In this servo a wheel takes the drive from a 10-tooth steel pinion (module 0.3, 20 degrees, profile shift +0.5) at 7.5 mm centres, and slows it 4:1. It sits fast on a 14-tooth pinion, 6.7 mm over its tips and 4.92 mm at its roots, whose end can be turned down to suit you.

Height is tight. With z = 0 on the top face of the output gear beneath, the output shaft's collar begins at z = 2.35 mm, and neither may be touched. The driving pinion has full teeth from z = -1.2 to 2.1 mm. The output shaft stands 9.2 mm from your axis. At assembly the wheel is lowered past a flat on its collar, 6.18 mm from your axis.

The stall torque is 0.64 N m, rare and short. It runs in grease. Quantity: 1,500 a year.

The ratio gives 40 teeth at module 0.3. A profile shift of -0.5 balances the pinion's +0.5, so the centres stay at 7.5 mm. The tips then come to 12.3 mm across, a radius of 6.15 mm, which passes the 6.18 mm flat with 0.03 mm to spare.

Of the 2.35 mm of height I use 1.8 mm, leaving 0.3 mm below and 0.25 mm above. The teeth need all of it: 0.64 N m on a 6 mm radius is 107 N, and the flank pressure is about 2,360 MPa. That calls for case-hardened 16MnCr5.

The wheel is a plain disc, turned and hobbed, with its seat and back ground after hardening. The bore is 5.9 mm, between the pinion's roots and tips, so the turned-down teeth press into it and the remaining tips form a shoulder. About 2.5 mm of metal remains between bore and tooth roots. A 0.1 mm chamfer breaks one edge of the bore.

CAD program (CadQuery, mm):

```python
"""Upper wheel, drawn upside down: z = 0 is its upper face, which runs 2.1 mm above the output gear's top face.
The chamfered edge of the bore faces down in the servo, to the shoulder of the 14-tooth pinion."""

import cadquery as cq
from math import acos, cos, degrees, pi, radians, sin, tan


class Gear:
    def __init__(self, module, teeth, shift, tip_d, backlash, angle=20):
        self.module = module
        self.teeth = teeth
        self.shift = shift
        self.tip_d = tip_d
        self.backlash = backlash
        self.angle = angle


THIRD_WHEEL = Gear(0.3, 40, -0.5, 12.3, 0.008)
TOOTH_CHAMFER = 0.1
UPPER_SEAT_D = 5.9
UPPER_WHEEL_T = 1.8


def polar(radius, angle):
    return radius * cos(radians(angle)), radius * sin(radians(angle))


def root_d(gear):
    return gear.module * (gear.teeth - 2.5 + 2 * gear.shift)


def base_r(gear):
    return gear.module * gear.teeth / 2 * cos(radians(gear.angle))


def half_gap(gear, r):
    """Half the angle between two involute teeth at radius r, in degrees."""
    angle, involute = radians(gear.angle), lambda a: tan(a) - a
    half_tooth = (pi / 2 + 2 * gear.shift * tan(angle) - gear.backlash / gear.module) / gear.teeth
    return 180 / gear.teeth - degrees(half_tooth + involute(angle) - involute(acos(min(base_r(gear) / r, 1))))


def tooth_gaps(gear, width):
    """The gaps of a spur gear; a tooth points along +x."""
    root, tip = root_d(gear) / 2, gear.tip_d / 2 + 0.01
    flank = lambda r, side: polar(r, side * half_gap(gear, r))
    foot = base_r(gear)
    gap = (
        cq.Workplane("XY")
        .moveTo(*flank(root, 1))
        .lineTo(*flank(foot, 1))
        .threePointArc(flank((foot + tip) / 2, 1), flank(tip, 1))
        .lineTo(tip + gear.module, 0)
        .lineTo(*flank(tip, -1))
        .threePointArc(flank((foot + tip) / 2, -1), flank(foot, -1))
        .lineTo(*flank(root, -1))
        .close()
        .extrude(width)
        .val()
    )
    return (
        cq.Workplane("XY")
        .polarArray(0, 180 / gear.teeth, 360, gear.teeth)
        .eachpoint(lambda loc: gap.moved(loc))
    )


def section(points):
    """Half the section of a turned piece, from (diameter, z) points."""
    return cq.Workplane("XZ").polyline([(d / 2, z) for d, z in points]).close()


def rim(gear, width):
    c = TOOTH_CHAMFER
    return [(gear.tip_d - 2 * c, 0), (gear.tip_d, c), (gear.tip_d, width - c), (gear.tip_d - 2 * c, width)]


gear = THIRD_WHEEL
width = UPPER_WHEEL_T
seat_d = UPPER_SEAT_D

result = (
    section([(seat_d, 0), *rim(gear, width), (seat_d + 2 * TOOTH_CHAMFER, width), (seat_d, width - TOOTH_CHAMFER)])
    .revolve(360, (0, 0), (0, 1))
    .cut(tooth_gaps(gear, width))
)
```
